Behind a welding robot's tool flange, a small motor and a reducer stand in line. One part must hold both and join them to the wrist's head. Heights z run from the head's machined face toward the tool.

- Head: a 66 mm bore 4 mm deep, eight M3 threads on a 78 mm circle, and a 3 mm dowel on the same circle.
- Motor: 40 mm square, 54 mm over its rounded corners, face at z 13. Its pilot is 30 mm and 2.5 mm high; four M4 screws on 46 mm come from behind.
- Reducer: seat at z 23, flange 54 mm, a 36 mm tail reaching 7 mm back, eight M3 screws on 47 mm from the front.
- The tool flange turns from z 44.5 onward.
- 6 kg hangs at z 62; twisting torque peaks at 23 N m.
- Spatter and dust; 2,000 a year.

Every seat is round and on one axis, so the part is turned from 6061-T6 bar, and only its holes and slots go to the mill.

Motor and reducer share one web, from z 13 to 23. Its 10 mm give both sets of screws full threads, and the two circles are offset by 22.5° so that these don't meet. Behind the web, a 57 mm bore clears the motor's corners; in front, a 54 mm bore centres the reducer.

The rear flange is 85 mm wide and 3 mm thick. Above it the body starts at 71 mm, which leaves 0.75 mm beside the M3 heads. It tapers to 61 mm, with 3.5 mm of wall at the mouth, and stops at z 44, half a millimetre short of the turning flange.

A radial slot takes the head's dowel: it fixes the angle while the spigot does the centring. A notch in the front rim marks the zero.

CAD program (CadQuery, mm):

```python
"""Wrist nose."""

import cadquery as cq

LEAD_IN = 0.5
PLAY = 0.04  # off a spigot's diameter
ZERO_KEY = 4

TWIST_MOTOR_PILOT, TWIST_MOTOR_PCD = 30, 46
TWIST_GEARING_FLANGE, TWIST_GEARING_PCD, TWIST_GEARING_DEPTH = 54, 47, 7
TWIST_TAIL = 36
NOSE_SPIGOT, NOSE_CIRCLE, NOSE_DOWEL_ANGLE = 66, 78, 225
NOSE_RIM, NOSE_MOTOR_Z, NOSE_REDUCER_Z, NOSE_LENGTH = 3, 13, 23, 44
NOSE_RECESS_Z = NOSE_REDUCER_Z - TWIST_GEARING_DEPTH - 0.3

spigot = (NOSE_SPIGOT - PLAY) / 2
pilot = TWIST_MOTOR_PILOT / 2
tail = (TWIST_TAIL + 0.5) / 2
seat = TWIST_GEARING_FLANGE / 2

# Radius and z all round, with a lead-in on each square outer edge
profile = [
    (spigot - LEAD_IN, -3), (spigot, -3 + LEAD_IN), (spigot, 0),
    (42.5 - LEAD_IN, 0), (42.5, LEAD_IN),
    (42.5, NOSE_RIM - LEAD_IN), (42.5 - LEAD_IN, NOSE_RIM),
    (35.5, NOSE_RIM), (35.5, 12), (30.5, NOSE_LENGTH),
    (seat + LEAD_IN, NOSE_LENGTH), (seat, NOSE_LENGTH - LEAD_IN), (seat, NOSE_REDUCER_Z),
    (tail + LEAD_IN, NOSE_REDUCER_Z), (tail, NOSE_REDUCER_Z - LEAD_IN), (tail, NOSE_RECESS_Z),
    (pilot + LEAD_IN, NOSE_RECESS_Z), (pilot, NOSE_RECESS_Z - LEAD_IN),
    (pilot, NOSE_MOTOR_Z + LEAD_IN), (pilot + LEAD_IN, NOSE_MOTOR_Z),
    (28.5, NOSE_MOTOR_Z), (28.5, -3 + LEAD_IN), (28.5 + LEAD_IN, -3),
]
nose = cq.Workplane("XZ").polyline(profile).close().revolve(360, (0, 0), (0, 1))

# Clearance holes for the M3 flange screws
flange_holes = (
    cq.Workplane("XY")
    .polarArray(NOSE_CIRCLE / 2, 22.5, 360, 8)
    .circle(3.4 / 2)
    .extrude(NOSE_RIM)
)

# M4 threads for the motor and M3 threads for the reducer, through the web
web = cq.Workplane("XY", origin=(0, 0, NOSE_MOTOR_Z))
motor_threads = (
    web.polarArray(TWIST_MOTOR_PCD / 2, 45, 360, 4)
    .circle(4 / 2)
    .extrude(NOSE_REDUCER_Z - NOSE_MOTOR_Z)
)
case_threads = (
    cq.Workplane("XY", origin=(0, 0, NOSE_MOTOR_Z))
    .polarArray(TWIST_GEARING_PCD / 2, 22.5, 360, 8)
    .circle(3 / 2)
    .extrude(NOSE_REDUCER_Z - NOSE_MOTOR_Z)
)

# At an axis's zero, a gauge key goes into the notches of both its links at once
zero_notch = (
    cq.Workplane("XY", origin=(-29, 0, NOSE_LENGTH - 3))
    .slot2D(8 + ZERO_KEY, ZERO_KEY)
    .extrude(3)
)

# A dowel lies closely between the sides of a radial slot, and so clocks a piloted flange without fighting its pilot
dowel_slot = (
    cq.Workplane("XY", origin=(NOSE_CIRCLE / 2, 0, 0))
    .slot2D(1 + 3, 3)
    .extrude(NOSE_RIM + 0.3)
    .rotate((0, 0, 0), (0, 0, 1), NOSE_DOWEL_ANGLE)
)

result = (
    nose.cut(flange_holes)
    .cut(motor_threads)
    .cut(case_threads)
    .cut(zero_notch)
    .cut(dowel_slot)
)
```
